- Carries one pole of a motor outlet from the circuit board of a toy's battery box up through the lid, where a spring in the plug wipes it.
- Datum: the board's top face, z = 0. The board is 1.6 mm thick. The contact is soldered into a 1.0 mm round hole, one of four in a row at 2.54 mm pitch.
- The lid's roof lies from z = 6.7 to 8.7 mm. One slot, 10 mm long and 1.2 mm wide, lets all four contacts through. Its length is centred on the row, and one long side is in line with the ridge's flank given below. Over the roof's lowest 0.8 mm the slot flares downward, by 0.56 mm on every side. The lid comes down over them after soldering.
- A plastic ridge stands on the lid up to z = 11.7 mm. Its flank, 0.19 mm from the line of hole centres, backs the contacts; none may rise above the ridge.
- The plug's spring, 1.2 mm wide, presses toward that flank at about z = 10.2 mm.
- Up to 0.98 A at 7.4 V, indoors.
- 480,000 a year.

The ridge takes the push of the plug's spring, so the contact itself needn't be springy or bent. A flat blade of C260 brass, 0.38 mm thick, puts its back right on the flank. At 480,000 a year it is blanked from strip in a single station, then tumbled and nickel-plated for a clean, hard-wearing wiping face.

The blade is 1.6 mm wide. That gives the 1.2 mm spring 0.2 mm to spare on each side and leaves 0.94 mm between neighbours. It ends at 11.3 mm, 0.4 mm below the top of the ridge. The row measures 9.22 mm in the 10 mm slot, and 0.4 mm chamfers on the upper corners help the lid over it. Across its thickness the blade has no chamfer, and no room on the flank's side; there the slot's flare steers it in.

Below, a tail 0.7 mm wide has a diagonal of 0.80 mm, so it enters the 1.0 mm hole freely. The round hole also lets it shift 0.17 mm toward the flank, lean and turn, so a jig must hold the blades upright and in line while they are soldered. It reaches 1.2 mm past the board for the solder. The shoulders rest on the board 0.3 mm beyond the hole on each side and set the height. The tail is the narrowest section: 0.98 / (0.7 × 0.38) = 3.7 A/mm², which is modest for so short a piece.

CAD program (build123d, mm):

```python
"""Contact. A flat blade along +y; its shoulders stand on the board, and its tail is soldered through it."""

from build123d import *

BOX_H = 32
BOARD_T = 1.6
BOARD_Z = 21.7
KEY = (3, 12, 3)
CONTACT_W = 1.6
CONTACT_T = 0.38
TAIL = (0.7, 2.8)
CONTACT_H = BOX_H + KEY[2] - 0.4 - BOARD_Z - BOARD_T
CONTACT_OUTLINE = [(TAIL[0] / 2, -TAIL[1]), (TAIL[0] / 2, 0), (CONTACT_W / 2, 0), (CONTACT_W / 2, CONTACT_H - 0.4), (CONTACT_W / 2 - 0.4, CONTACT_H)]
CONTACT_OUTLINE += [(-x, y) for x, y in CONTACT_OUTLINE[::-1]]

with BuildPart() as contact:
    with BuildSketch():
        Polygon(*CONTACT_OUTLINE, align=None)
    extrude(amount=CONTACT_T / 2, both=True)

result = contact.part
```
